- Drive-side axle of a tilting camera tray; it also turns the angle sensor. Datum: the drive wheel's outer face, which the axle bolts to; distances outward.
- Wheel: 6 mm bore; three M3 screws come through it at radius 7 mm and reach 3 mm past its face.
- Bearing: 5 mm bore, inner ring 6.9 mm across, from 7 to 12 mm. The tray is located at its other end, so this axle must slide 1 mm toward the bearing.
- The bearing's housing starts at 8 mm; its flange stands 1 mm out.
- Sensor hub: 5 mm bore, from 21.3 to 26.3 mm, with a set screw at 23.8 mm. The key comes from below when the tray is level. In the sensor the hub can shift only 0.3 mm either way along the axle.
- Load: up to 110 N at the bearing, from belt pull and weight.
- Outdoors in snow, -15 to 40 °C. Yearly need: 10.

A 5 mm journal running in snow and meltwater should not rust or need a coating that spoils its fit. I turn it from 303 stainless, which cuts freely.

A pilot of 5.96 mm, 2.5 mm long, centres it in the wheel. The flange is 20 mm across and 4 mm thick, tapped through for the three screws, so no nuts are needed near the bearing.

A 6.8 mm shoulder ends at 6 mm. It leaves the 1 mm of float while the tray is fitted, and if it does touch, it meets only the bearing's inner ring. The journal is 4.99 mm, to slide in the bearing. At the shoulder, 110 N x 3.5 mm over 12.2 mm³ is 32 MPa.

The journal runs on to 26.5 mm, through the sensor's hub. Its last 7 mm has a flat 0.5 mm deep, facing down, so the set screw locks the angle and its burr cannot jam the hub. Tighten it last, with the tray in place and the hub in the middle of its play: from then on the sensor lets the axle slide only 0.3 mm either way, so as drawn it misses the 1 mm it must slide toward the bearing. The 0.3 mm covers only the cold, which draws the axle the other way. From 20 to -15 °C, the 210 mm of tray between its located end and the sensor shrinks by 210 x 0.000023 x 35 = 0.17 mm at most, taken as all aluminium in a frame that keeps its size.

For the full 1 mm, the hub's set screw must change to one with a nylon tip. Turn it in until the hub has no play on the flat but the axle still slides through it by hand, and let thread lock hold it there. The axle can stay as it is: slid 1 mm out, its flat runs from 20.5 to 27.5 mm, and the 3 mm screw lies within that, from 22.3 to 25.3 mm.

The part in CadQuery (millimetres):

```python
"""Sensor axle."""

import math
import cadquery as cq

M3 = 3
TILT_BEARING = (5, 11, 5)
AXLE_FLANGE = (20, 4)
AXLE_SHOULDER = (6.8, 6)
AXLE_PILOT = (6, 2.5)
AXLE_D, AXLE_PILOT_D, AXLE_EDGE = TILT_BEARING[0] - 0.01, AXLE_PILOT[0] - 0.04, 0.4
AXLE_FLAT, AXLE_FLAT_L, AXLE_BOLT_R = 0.5, 7, 7
SENSOR_AXLE_END, SENSOR_FLAT_ANGLE = 26.5, 270  # the flat looks down, where a key reaches the screw


def sin(angle):
    return math.sin(math.radians(angle))


def cos(angle):
    return math.cos(math.radians(angle))


def polar(radius, angle):
    return radius * cos(angle), radius * sin(angle)


AXLE_BOLTS = [polar(AXLE_BOLT_R, a) for a in (90, 210, 330)]


def turned(profile):
    """A solid of revolution about z from (radius, z) points."""
    return cq.Workplane("XZ").polyline(profile).close().revolve(360, (0, 0), (0, 1))


end = SENSOR_AXLE_END
flat_angle = SENSOR_FLAT_ANGLE

flange, shoulder, pilot, r = AXLE_FLANGE, AXLE_SHOULDER, AXLE_PILOT_D / 2, AXLE_D / 2
axle = turned([(0, -AXLE_PILOT[1]), (pilot - AXLE_EDGE, -AXLE_PILOT[1]), (pilot, AXLE_EDGE - AXLE_PILOT[1]), (pilot, 0), (flange[0] / 2, 0),
               (flange[0] / 2, flange[1]), (shoulder[0] / 2, flange[1]),
               (shoulder[0] / 2, shoulder[1]), (r, shoulder[1]), (r, end - AXLE_EDGE), (r - AXLE_EDGE, end), (0, end)])
flat = (
    cq.Workplane("XY")
    .box(AXLE_D, AXLE_D, AXLE_FLAT_L, centered=(False, True, False))
    .translate((r - AXLE_FLAT, 0, end - AXLE_FLAT_L))
    .rotate((0, 0, 0), (0, 0, 1), flat_angle)
)
bolts = cq.Workplane("XY").pushPoints(AXLE_BOLTS).circle(M3 / 2).extrude(flange[1])

result = axle.cut(flat).cut(bolts)
```
